On a free standing jib crane, the boom turns round a fixed upright stem, and this part caps the stem so that a knock from below cannot lift the boom by 1 mm or more. Measured from the top face of the boom's hub, the 29.8 mm stem ends 30.5 mm up, a loose 30 × 42 mm shim takes the first 1 mm, and a 10 mm cross pin lies 13.5 mm up in a 10.2 mm notch in the stem's flank, its axis 15 mm from the stem's axis to clear an air hose in the middle; the pin carries two rubber rings of 13 mm outside diameter, with 57.5 mm between their inner faces. Allow for 3.4 kN of lift, endless slow turning underneath and indoor grinding dust, and plan for 800 a year.

The lift has to pass from the hub, through this ring, into a pin that sits to one side of the stem.

- **Bore and height:** 30 mm slips over the 29.8 mm stem by hand. At 29 mm high, the collar ends flush with the stem and leaves 0.5 mm above the shim, so the boom turns freely.
- **Cross hole:** 10.2 mm, 15 mm off the axis and 12 mm up, in line with the notch. Under lift, the 6.9 mm of steel below it pushes on the pin. Even if only the 22 mm beside the notch carries, that is 3,400 / (22 × 5) = 31 MPa.
- **Outside:** 58 mm leaves 8.9 mm of wall beyond the hole. A collar only as wide as the shim would leave 0.9 mm. Where the rubber rings stand, the collar is at most 55.5 mm across, so they clear it.

At that stress free-cutting steel is enough, and it suits a part that is turned, bored and cross drilled. Zinc plating protects it. The top edge is rounded 3 mm.

The model, in OpenSCAD:

```openscad
// Collar. z = 0 is its underside, 1.5 mm above the top face of the boom's hub.

$fn = 180;

PIVOT_D = 30;
COLLAR_D = 58;
COLLAR_H = 29;
COLLAR_EDGE = 3;
CROSS_HOLE = 10.2;
CROSS_UP = 12;
CROSS_X = -15;  // the cross pin lies half in the collar and half in the stem's flank, clear of the hose
EDGE = 1;  // chamfer of the lower outer edge
eps = 0.01;

module collar_body() {
    r = COLLAR_D / 2;
    rotate_extrude()
        polygon(concat(
            [[0, 0], [r - EDGE, 0], [r, EDGE]],
            [for (a = [0 : 3 : 90])
                [r - COLLAR_EDGE + COLLAR_EDGE * cos(a),
                 COLLAR_H - COLLAR_EDGE + COLLAR_EDGE * sin(a)]],
            [[0, COLLAR_H]]
        ));
}

module collar() {
    difference() {
        collar_body();
        translate([0, 0, -eps])
            cylinder(d = PIVOT_D, h = COLLAR_H + 2 * eps);
        translate([CROSS_X, 0, CROSS_UP])
            rotate([90, 0, 0])
                cylinder(d = CROSS_HOLE, h = COLLAR_D + 2 * eps, center = true);
    }
}

collar();
```
